The circuit board that flies a 40 g quadcopter sits between its four guard rings. Its motion sensor must be kept from the motors' vibration. Datum: the board's middle, in mm.
- Four posts, 2.5 thick, stand at ±18/0 and 0/±18.
- Silicone grommets go round them. They fit a 3.5 hole in a board 1 thick, have flanges 5 wide, and are put on before the board is lowered.
- The rings are sintered, centred at ±26.5/±26.5 and 47.4 wide outside. The board may never touch them.
- Bridges between the rings cross the x and y axes at 23.8.
- Motor sockets of 5.4 × 4.5 sit underneath at ±9.2/±3.2.
- An antenna wire of 0.5 passes through at 5.2/11.2.
- Needed: 200 a year.

Only a star-shaped space is left between the rings, so the board is a 39.6 mm square with four round bites. The bites have a radius of 24.1 mm against the rings' 23.7 mm. That gap of 0.4 mm lets the board float on its grommets without touching.

The four arms end at 19.8 mm, 4 mm short of the bridges. At the posts they are 7.9 mm wide, enough to carry the 5 mm flanges. Each grommet hole of 3.5 mm opens outward through a 2.4 mm slot. The soft neck is eased in from the side and cannot slip out by itself, and the hole can lie close to the arm's end.

The material is FR4, 1 mm thick as the grommets require, etched and routed as a usual circuit board. The middle stays whole for the components and the four motor sockets, and a 0.6 mm hole takes the antenna wire.

CAD program (build123d, mm):

```python
"""Flight board."""

from build123d import *

ROTOR_OFFSET = 26.5
CORNERS = {"front left": (1, -1), "front right": (-1, -1), "rear right": (-1, 1), "rear left": (1, 1)}
ROTORS = [(sx * ROTOR_OFFSET, sy * ROTOR_OFFSET) for sx, sy in CORNERS.values()]
RING_LIP = 47
POST_RADIUS = 18  # whoop flight board pattern, 25.5 square, set crosswise
FLIGHT_BOARD_T = 1
FLIGHT_BOARD_TIP = 19.8
FLIGHT_BOARD_GAP = 0.6
GROMMET_D = 5
GROMMET_NECK = 3.5
GROMMET_SLOT = 2.4
ANTENNA_PAD = (5.2, 11.2)
ANTENNA_D = 0.5

with BuildPart() as board:
    with BuildSketch():
        Rectangle(2 * FLIGHT_BOARD_TIP, 2 * FLIGHT_BOARD_TIP)
        with Locations(*ROTORS):
            Circle(RING_LIP / 2 + FLIGHT_BOARD_GAP, mode=Mode.SUBTRACT)
        with PolarLocations(POST_RADIUS, 4):
            Circle(GROMMET_NECK / 2, mode=Mode.SUBTRACT)
            Rectangle(GROMMET_D, GROMMET_SLOT, align=(Align.MIN, Align.CENTER), mode=Mode.SUBTRACT)
        with Locations(ANTENNA_PAD):
            Circle(ANTENNA_D / 2 + 0.05, mode=Mode.SUBTRACT)
    extrude(amount=FLIGHT_BOARD_T)

result = board.part
```
